- Base plate of a 700 g floor robot; everything mounts on it. 30 a year, indoors.
- Datum: plate centre, x forward, y left, mm.
- M3 fixings: drive (-2.5 and 48.5, ±10); castor (-68 and -40, ±14); cell holder (-54 and -24, ±23).
- Glued on top: four guide blocks, 16 × 15, at (±83, ±12.75); four cleats, 16 × 15, at (±47.1, ±72.4), turned 45° to face the corners. Position matters.
- Two limit switches: 3 mm pins at (34.1, 14.7) and (11.9, -14.7); M3 clamps at (11.9, 25) and (34.1, -25), adjustable 1.2 mm either way.
- Snap-in rocker at (67, -53), turned 45°: cut-out 19.2 × 13, panel 0.8 to 2.5 thick.
- Motor plug, 9 across its corners, passes at (60, 26).
- An eight-sided shell, 191 × 185, stands on it. Fingers lift it at 60 mm arches in the middle of its left and right sides.

Plywood 4 mm thick, routed from one side, takes all these fixings without a mould. The outline is a 192 mm square with 54 mm corners cut off, which reaches 0.7 mm past the shell at the ends and 3.7 mm at the sides.

Notches 62 wide and 36 deep in the left and right sides let fingers under the shell's arches. The waist left between them is 120 mm. With 7 N in the middle of a 77 mm span, it sees 135 / 320 = 0.4 MPa, so strength doesn't set the thickness.

The pockets and the switch do. Block pockets 1.5 deep, with 0.2 of play, fix the positions before the glue sets and leave 2.5 mm below. The rocker can't snap into 4 mm, so a 25 × 18 recess thins the panel to 2 mm. A cutter leaves round corners, so 2 mm holes relieve the corners of the pockets and the cut-out.

The switch clamps are slots, set square to the line from each pin. A 10 mm hole passes the motor plug.

The model, in build123d:

```python
"""Deck."""

import math
from build123d import *

SIDES = (1, -1)  # left, right
PAIRS = [(a, b) for a in SIDES for b in SIDES]
DECK_L, DECK_W, DECK_T = 192, 192, 4
DECK_CORNER = 54
DECK_UNDER = 61
DECK_TOP = DECK_UNDER + DECK_T
NOTCH_L, NOTCH_DEPTH, NOTCH_R = 62, 36, 2  # round inside corners
M3_HOLE = 3.2
LEAD_HOLE, LEAD_AT = 10, (60, 26)  # the motor's leads rise here, and their plug passes
POCKET_DEPTH, POCKET_PLAY, RELIEF_D, RELIEF_IN = 1.5, 0.2, 2, 0.4  # pockets locate the guide blocks and the cleats
ROOF_L, ROOF_W = 80, 74
SLOPE_RUN, SLOPE_RISE = 50.5, 47
SKIRT_H = 37
FOLD_R = 3
ROOF_H = SKIRT_H + SLOPE_RISE
STRIP = 10
BLOCK_L, BLOCK_W, BLOCK_H = 16, 15, 12  # guide blocks, cleats and ledges are sawn from one strip
GUIDE_X = 83
GUIDE_H = BLOCK_H - POCKET_DEPTH  # height and width of the stem's channel
GUIDE_Y = (GUIDE_H + BLOCK_W) / 2
CLEAT_ALONG, CLEAT_BEVEL, SHELL_PLAY = 20, 15, 1
CLEAT_IN = SHELL_PLAY + BLOCK_L / 2 - POCKET_DEPTH * math.tan(math.radians(CLEAT_BEVEL))
AXLE_X = 23
EAR_PITCH = 51
EAR_Y = 10
CASTOR_X = -54
CASTOR_HOLES = 28
SWITCH_HOLES_X = 22.2
SWITCH_HOLES_Y = 10.3
SWITCH_HY = 8.2
SWITCH_REACH, SWITCH_RISE, SWITCH_ROLLER, SWITCH_LIFT = 25, 3.6, 4.8, 6.89  # the roller along and above the lever, its diameter, the lever's slope at rest
LEVER_PRESS = 5.4
PRESSED = math.radians(SWITCH_LIFT - LEVER_PRESS)
SWITCH_Y = STRIP / 2 + SWITCH_ROLLER / 2 + SWITCH_HY + SWITCH_REACH * math.sin(PRESSED) + SWITCH_RISE * math.cos(PRESSED)
SWITCH_PIN_HOLE = 3.05
SWITCH_SET, SWITCH_SLOT = 1.2, 3.4  # each swings on its pin by so much either way, and is clamped by a screw beside the board
ROCKER_CUT_L = 19.2  # cut-out length
ROCKER_CUT_W = 13  # cut-out width
ROCKER_X, ROCKER_Y, ROCKER_TURN = 67, -53, 45
ROCKER_HOLE_L, ROCKER_PANEL = ROCKER_CUT_L + 0.2, 2
ROCKER_RECESS_L, ROCKER_RECESS_W = 25, 18
CELL_PITCH = 15
HOLDER_X = -39
HOLDER_HOLES_X = 2 * CELL_PITCH
HOLDER_HOLES_Y = 46
EAR_HOLES = [(AXLE_X + a * EAR_PITCH / 2, b * EAR_Y) for a, b in PAIRS]
HOLDER_HOLES = [(HOLDER_X + a * HOLDER_HOLES_X / 2, b * HOLDER_HOLES_Y / 2) for a, b in PAIRS]
CASTOR_BOLTS = [(CASTOR_X + a * CASTOR_HOLES / 2, b * CASTOR_HOLES / 2) for a, b in PAIRS]
SWITCH_PINS = [(AXLE_X + side * SWITCH_HOLES_X / 2, side * (SWITCH_Y - SWITCH_HOLES_Y / 2)) for side in SIDES]
SWITCH_BOLTS = [(AXLE_X - side * SWITCH_HOLES_X / 2, side * (SWITCH_Y + SWITCH_HOLES_Y / 2)) for side in SIDES]
SLOT_TURN = math.degrees(math.atan2(SWITCH_HOLES_X, SWITCH_HOLES_Y))  # square to the line from pin to screw
GUIDES = [(a * GUIDE_X, b * GUIDE_Y) for a, b in PAIRS]
ROCKER_PLACE = Location((ROCKER_X, ROCKER_Y), ROCKER_TURN)
POCKET_L, POCKET_W = BLOCK_L + POCKET_PLAY, BLOCK_W + POCKET_PLAY


def deck_outline():
    with BuildSketch() as outline:
        Rectangle(DECK_L, DECK_W)
        chamfer(outline.vertices(), DECK_CORNER)
        with GridLocations(0, DECK_W, 1, 2):
            RectangleRounded(NOTCH_L, 2 * NOTCH_DEPTH, NOTCH_R, mode=Mode.SUBTRACT)
    return outline.sketch


def corner_reliefs(length, width):
    """Drilled in the corners of a routed rectangle, so that a square piece goes in."""
    return [(a * (length / 2 - RELIEF_IN), b * (width / 2 - RELIEF_IN)) for a, b in PAIRS]


def pocket_places():
    cleats = [corner_place(a, b, CLEAT_IN, -DECK_TOP) for a, b in PAIRS]
    return [Location(spot) for spot in GUIDES] + cleats


def shell_facets():
    """The corners of the shell's 17 facets, by kind and by the way they face in x and y."""
    x, y = ROOF_L / 2, ROOF_W / 2
    out_x, out_y = x + SLOPE_RUN, y + SLOPE_RUN
    facets = {("roof", 0, 0): [(x, y, ROOF_H), (-x, y, ROOF_H), (-x, -y, ROOF_H), (x, -y, ROOF_H)]}
    for s in SIDES:
        facets["slope", s, 0] = [(s * x, y, ROOF_H), (s * x, -y, ROOF_H), (s * out_x, -y, SKIRT_H), (s * out_x, y, SKIRT_H)]
        facets["slope", 0, s] = [(x, s * y, ROOF_H), (-x, s * y, ROOF_H), (-x, s * out_y, SKIRT_H), (x, s * out_y, SKIRT_H)]
    for a, b in PAIRS:
        facets["gusset", a, b] = [(a * x, b * y, ROOF_H), (a * out_x, b * y, SKIRT_H), (a * x, b * out_y, SKIRT_H)]
    for (kind, a, b), corners in list(facets.items())[1:]:
        p, q = corners[-2:]
        facets["skirt" if kind == "slope" else "corner", a, b] = [p, q, (*q[:2], 0), (*p[:2], 0)]
    return {name: [Vector(c) for c in corners] for name, corners in facets.items()}


FACETS = shell_facets()


def facet_plane(name):
    """A facet's plane, looking outward, with x level."""
    corners = FACETS[name]
    middle = sum(corners, Vector()) / len(corners)
    normal = (corners[1] - corners[0]).cross(corners[2] - corners[0]).normalized()
    normal *= math.copysign(1, normal.dot(middle))
    return Plane(middle, x_dir=(1, 0, 0) if name[0] == "roof" else Vector(0, 0, 1).cross(normal), z_dir=normal)


def corner_place(a, b, inward, up):
    """Inside a corner of the skirt, so far from the card and above the deck, with x pointing at the card."""
    plane = facet_plane(("corner", a, b))
    spot = plane.origin + plane.z_dir * (FOLD_R - inward) + Vector(-a, b).normalized() * CLEAT_ALONG
    return Plane((spot.X, spot.Y, DECK_TOP + up), x_dir=plane.z_dir, z_dir=(0, 0, 1)).location


with BuildPart() as deck:
    extrude(deck_outline(), DECK_T)
    with BuildSketch():  # fixing holes
        with Locations(*EAR_HOLES, *HOLDER_HOLES, *CASTOR_BOLTS):
            Circle(M3_HOLE / 2)
        with Locations(*SWITCH_PINS):
            Circle(SWITCH_PIN_HOLE / 2)
        with Locations(*SWITCH_BOLTS):
            SlotCenterToCenter(2 * SWITCH_SET, SWITCH_SLOT, rotation=SLOT_TURN)
        with Locations(LEAD_AT):
            Circle(LEAD_HOLE / 2)
        with Locations(ROCKER_PLACE):
            Rectangle(ROCKER_HOLE_L, ROCKER_CUT_W)
            with Locations(*corner_reliefs(ROCKER_HOLE_L, ROCKER_CUT_W)):
                Circle(RELIEF_D / 2)
    extrude(amount=DECK_T, mode=Mode.SUBTRACT)
    with BuildSketch(Plane.XY.offset(ROCKER_PANEL)):  # thinned for the main switch's snaps
        with Locations(ROCKER_PLACE):
            RectangleRounded(ROCKER_RECESS_L, ROCKER_RECESS_W, NOTCH_R)
    extrude(amount=DECK_T, mode=Mode.SUBTRACT)
    with BuildSketch(Plane.XY.offset(DECK_T)):  # pockets
        with Locations(*pocket_places()):
            Rectangle(POCKET_L, POCKET_W)
            with Locations(*corner_reliefs(POCKET_L, POCKET_W)):
                Circle(RELIEF_D / 2)
    extrude(amount=-POCKET_DEPTH, mode=Mode.SUBTRACT)

result = deck.part
```
